In a robot gripper, a worm swings one finger through this toothed sector. A second sector, across the worm, swings the other finger. With both fingers open, a tooth of this sector and a gap of the other point straight at the worm's axis. The worm is hardened steel, single start and right-handed, with module 1 and a pitch diameter of 16 mm. Its axis crosses at right angles, 30.5 mm from the sector's pivot. The sector turns 46° from open to shut and carries up to 460 N at the teeth, slowly and in grease.

It sits in a crank's slot 6.08 mm wide. A 7 mm bush goes through both on the pivot, and a 3 mm dowel 12 mm from it, on the side away from the worm and 7.2° off the line between the two axes, toward the robot when the finger is open and swinging away from it as the finger shuts. Play at the teeth should stay under 0.2 mm. 3,000 a year.

The centre distance leaves 30.5 − 8 = 22.5 mm of pitch radius, which is 45 teeth on a full wheel. Only 46° are used, so I keep a fan of 72°, nine teeth, with at least 12° to spare at each end.

Against a hard steel worm that slides all the time, phosphor bronze wears well and doesn't seize. The blank is laser cut, faced to 6 mm, reamed, then hobbed. The hob gives the teeth a hollow that follows the worm, 0.6 mm deep in the middle, so they touch along a line instead of a point. If one tooth took all 460 N, its root would see roughly 460 / (6 × 1 × 0.4) = 190 MPa.

Backlash is 0.15 mm. A 12 mm hub leaves 2.5 mm round the bush, and a short tail reaches out to the dowel. That hole is finished together with the crank's, so the two stay a pair.

The model, in CadQuery:

```python
"""Right sector. Throated teeth that lie round the worm and touch it along a line; the two sectors face the worm half a tooth apart"""

from math import acos, atan, atan2, cos, degrees, dist, pi, radians, sin, sqrt, tan
import cadquery as cq

DOWEL_SEAT = {3: 2.99, 5: 4.98, 6: 5.98, 8: 7.97}  # reamers that make an m6 pin or bush tight
CRANK_PIVOT = (30.5, 56)
KNEE_PIVOT = (62, 52)
MODULE, SECTOR_TEETH, SECTOR_SPAN, SECTOR_THICK, BACKLASH = 1, 45, (-12, 60), 6, 0.15
WORM_R = CRANK_PIVOT[0] - MODULE * SECTOR_TEETH / 2
WORM_HELIX = degrees(atan(MODULE / (2 * WORM_R)))
SECTOR_DOWEL = 12
SECTOR_HUB_R = 6
SECTOR_ADDENDUM = 1.1
CRANK_BUSH = 7


def polar(r, angle):
    return (r * cos(radians(angle)), r * sin(radians(angle)))


def bearing_of(a, b):
    return degrees(atan2(b[1] - a[1], b[0] - a[0]))


def sector_blank(shift):
    """A fan about the crank's pivot that looks toward -x, with a tail that is pinned in the crank"""
    tip = MODULE * (SECTOR_TEETH / 2 + SECTOR_ADDENDUM)
    first, last = [180 - angle + shift * 360 / SECTOR_TEETH for angle in SECTOR_SPAN]
    tail = bearing_of(CRANK_PIVOT, KNEE_PIVOT)
    fan = (
        cq.Workplane("XY")
        .moveTo(*polar(tip, first))
        .lineTo(*polar(SECTOR_HUB_R - 1, first + 30))
        .lineTo(0, 0)
        .lineTo(*polar(SECTOR_HUB_R - 1, last - 60))
        .lineTo(*polar(tip, last))
        .threePointArc(polar(tip, (first + last) / 2), polar(tip, first))
        .close()
        .extrude(SECTOR_THICK / 2, both=True)
    )
    hub = cq.Workplane("XY").circle(SECTOR_HUB_R).extrude(SECTOR_THICK / 2, both=True)
    arm = (
        cq.Workplane("XY")
        .center(*polar(SECTOR_DOWEL / 2, tail))
        .slot2D(SECTOR_DOWEL + 8, 8, tail)
        .extrude(SECTOR_THICK / 2, both=True)
    )
    bores = (
        cq.Workplane("XY")
        .circle(CRANK_BUSH / 2)
        .pushPoints([polar(SECTOR_DOWEL, tail)])
        .circle(DOWEL_SEAT[3] / 2)
        .extrude(SECTOR_THICK, both=True)
    )
    return (
        fan.union(hub)
        .union(arm)
        .edges("|Z")
        .filter(lambda e: abs(dist((e.Center().x, e.Center().y), (0, 0)) - SECTOR_HUB_R) < 0.01)
        .fillet(2.5)
        .cut(bores)
    )


def throat(z):
    """How far the worm's pitch cylinder falls back from a sector, at z from their middle plane."""
    return WORM_R - sqrt(WORM_R ** 2 - z ** 2)


shift = 0

pitch_r, pressure = MODULE * SECTOR_TEETH / 2, radians(20)


def flank(back):
    points = []
    for r in [pitch_r + back + height * MODULE for height in (-1.25, -0.5, 0.3, 1.2)]:
        roll, gap = acos(pitch_r * cos(pressure) / r), pi * MODULE / 2 + BACKLASH - 2 * back * tan(pressure)
        points.append((r, degrees(gap / (2 * pitch_r) + tan(roll) - roll - tan(pressure) + pressure)))
    return points


sections = []
for z in [share * (SECTOR_THICK + 0.2) for share in (-0.5, -0.25, 0, 0.25, 0.5)]:
    twist = degrees(z * tan(radians(WORM_HELIX)) / pitch_r)
    left, right = [[polar(r, twist + side * a) for r, a in flank(throat(z))] for side in (1, -1)]
    sections.append(
        cq.Workplane("XY", origin=(0, 0, z))
        .moveTo(*left[0])
        .spline(left[1:], includeCurrent=True)
        .lineTo(*right[-1])
        .spline(right[-2::-1], includeCurrent=True)
        .close()
        .val()
    )
gap = cq.Workplane(obj=cq.Solid.makeLoft(sections))

sector = sector_blank(shift)
for k in range(-8, 2):
    sector = sector.cut(gap.rotate((0, 0, 0), (0, 0, 1), 180 + (k + 0.5 + shift) * 360 / SECTOR_TEETH))

result = sector
```
